- Front half of the round cover over a patrol robot's wheels and battery, seen by the public and hit by luggage trolleys.
- Heights are from the floor, angles from straight ahead about the robot's axis.
- Inside, it clears a base plate of 274 mm radius at height 100 to 110. With a 9 mm thick bumper on it, the robot must turn in a 700 mm circle.
- Above, the body starts at height 450.75, about 414 mm across and reaching 208 mm ahead of the axis. The rear half meets it on the centre plane.
- Four bracket tabs with M4 threads: two at height 138, 72° either side, about 286 mm from the axis; two at height 423, 68° either side, about 214 mm out and leaning in 26°.
- Three sensor cups, 62 × 44 mm, at height 385: one straight ahead and one 39° to either side, counted about an upright line 8 mm behind the robot's axis.
- The bumper, 42 mm tall, is centred at height 100; its 5 mm plug enters straight ahead at height 114.
- Bump load: 220 N. It comes off forward for battery changes. 100 a year.

A large, thin, painted cover at 100 a year suits vacuum forming: one tool, 8 mm ABS sheet, edges trimmed on a router and screw holes drilled.

The sheet thins as it is drawn. Clamped at about 690 × 480 mm, 0.33 m² of it becomes 0.65 m²: 0.34 on the cover, 0.19 on the tool's two ends and 0.12 left flat round it. That halves the thickness on average, so 8 mm leaves the 4 mm wall. It won't thin evenly: measure the wall at the screw holes on the first forming, as the countersinks take 2.4 mm of it.

- **Outline:** 293 mm outside radius, upright at the bottom so that the bumper has a plain band to stick to. A 140 mm radius then turns it into a 26° lean that meets the narrower body above. Straight ahead, the body stands about 7 mm proud of the skirt's top edge.
- **Draft:** a true half circle would stand parallel to the pull at its ends. I put its centre 8 mm beyond the seam, which gives about 1.7° there.
- **Edges:** the hem is at 68 mm, and the top stops at 449.25 mm to leave a gap to the body.
- **Fixing:** four countersunk M4 holes match the tabs. The countersinks go about 2.4 mm into the wall, which sets the heads 0.2 mm below its face.
- **Openings:** three cup holes and one 6 mm hole for the bumper's plug. They are cut after forming, so the tool stays plain.

The model, in CadQuery:

```python
"""Front skirt. The origin is on the floor at the robot's axis, z up; straight ahead is toward -Y.

Bearings in BRACKETS and TAILS count from straight behind, so 180 is straight ahead.
"""

import math
import cadquery as cq

WALL = 4
SEAM = 1.5
SKIRT_R, SKIRT_LOW, SKIRT_KNEE, KNEE_R, SKIRT_LEAN, WAIST_Z = 293, 68, 278, 140, 26, 450
SKIRT_SHIFT = 8  # each half's centre lies beyond the seam, which gives it draft
SONAR_Z = 385
SONAR_BEARINGS = (-39, 0, 39)
SONAR_CUP = (62, 44)
TAIL_Z = 114
TAILS = (57.5, -57.5, 180)
BRACKET_W = 18
TAB = 8
BRACKETS = {"Hem bracket": (138, 0, 108), "Skirt bracket": (423, SKIRT_LEAN, 112)}  # z, lean, bearing
CLEARANCE = {3: 3.4, 4: 4.5, 5: 5.5, 6: 6.6, 8: 9}
SINK = 2.24
REACH = 400


def skirt_skin(wall):
    lean = math.radians(SKIRT_LEAN)
    r, knee, low, top = SKIRT_R - wall, SKIRT_KNEE - wall * math.tan(lean / 2), SKIRT_LOW - 30, WAIST_Z + 30
    run = (KNEE_R - wall) * math.tan(lean / 2)  # from the knee's corner to each end of its arc
    return (
        cq.Workplane("YZ", origin=(0, SKIRT_SHIFT, 0))
        .moveTo(0, low)
        .lineTo(r, low)
        .lineTo(r, knee - run)
        .tangentArcPoint((r - run * math.sin(lean), knee + run * math.cos(lean)), relative=False)
        .lineTo(r - (top - knee) * math.tan(lean), top)
        .lineTo(0, top)
        .close()
        .revolve(360, (0, 0), (0, 1))
    )


def toward(bearing, lean=0):
    a, b = math.radians(bearing), math.radians(lean)
    return cq.Vector(math.sin(a) * math.cos(b), -math.cos(a) * math.cos(b), math.sin(b))


def screw_head(bearing, z, lean):
    """The screw's head over a flat tab that lies against the inside of the skirt, with z out of the shell."""
    slope = math.radians(SKIRT_LEAN)
    knee = SKIRT_KNEE - WALL * math.tan(slope / 2)
    r = SKIRT_R - WALL - max(z - knee, 0) * math.tan(slope)

    # The bearing counts from the robot's axis, the facing from the skirt's own centre
    ray = toward(bearing)
    along = ray.y * SKIRT_SHIFT
    hit = ray * (along + math.sqrt(along**2 + r**2 - SKIRT_SHIFT**2))
    facing = math.degrees(math.atan2(hit.x, SKIRT_SHIFT - hit.y))
    out, way, across = toward(facing), toward(facing, lean), toward(facing + 90)

    # The tab's upper corners touch first
    tight = r - TAB * math.sin(math.radians(lean))
    gap = tight - math.sqrt(tight**2 - (BRACKET_W / 2) ** 2) + 0.02
    point = cq.Vector(0, SKIRT_SHIFT, z) + out * (r - gap)
    head = point + way * (WALL + gap * math.cos(math.radians(lean)) - 0.2)
    return cq.Location(cq.Plane(origin=head, xDir=across, normal=way))


def countersunk(d, run=6):
    """Cutter for a flush screw."""
    sink, hole = SINK * d / 2, CLEARANCE[d] / 2
    return (
        cq.Workplane("XZ")
        .polyline([(0, run), (sink + 0.05, run), (sink + 0.05, 0.05), (hole, hole - sink), (hole, -run), (0, -run)])
        .close()
        .revolve(360, (0, 0), (0, 1))
    )


def round_skirt(tool, bearing):
    return tool.rotate((0, SKIRT_SHIFT, 0), (0, SKIRT_SHIFT, 1), bearing)


bounds = cq.Workplane("XY").box(
    2 * REACH, REACH - SEAM / 2, WAIST_Z - SEAM / 2 - SKIRT_LOW, centered=(True, False, False)
).translate((0, -REACH, SKIRT_LOW))
half = skirt_skin(0).intersect(bounds).cut(skirt_skin(WALL))

sonar = (
    cq.Workplane("XZ")
    .center(0, SONAR_Z)
    .rect(*SONAR_CUP)
    .extrude(REACH)
    .edges("|Y")
    .fillet(SONAR_CUP[1] / 2 - 1)
)
for bearing in SONAR_BEARINGS:
    half = half.cut(round_skirt(sonar, bearing))

screw = countersunk(4).val()
for z, lean, bearing in BRACKETS.values():
    for side in (1, -1):
        place = screw_head(side * bearing - 180, z, lean)
        half = half.cut(cq.Workplane(obj=screw.moved(place)))

# Where the bumper's lead passes through
tail_hole = (
    cq.Workplane("XZ", origin=(0, SKIRT_SHIFT - SKIRT_R, TAIL_Z))
    .circle(3)
    .extrude(2 * WALL, both=True)
)
half = half.cut(round_skirt(tail_hole, TAILS[2] - 180))

result = half
```
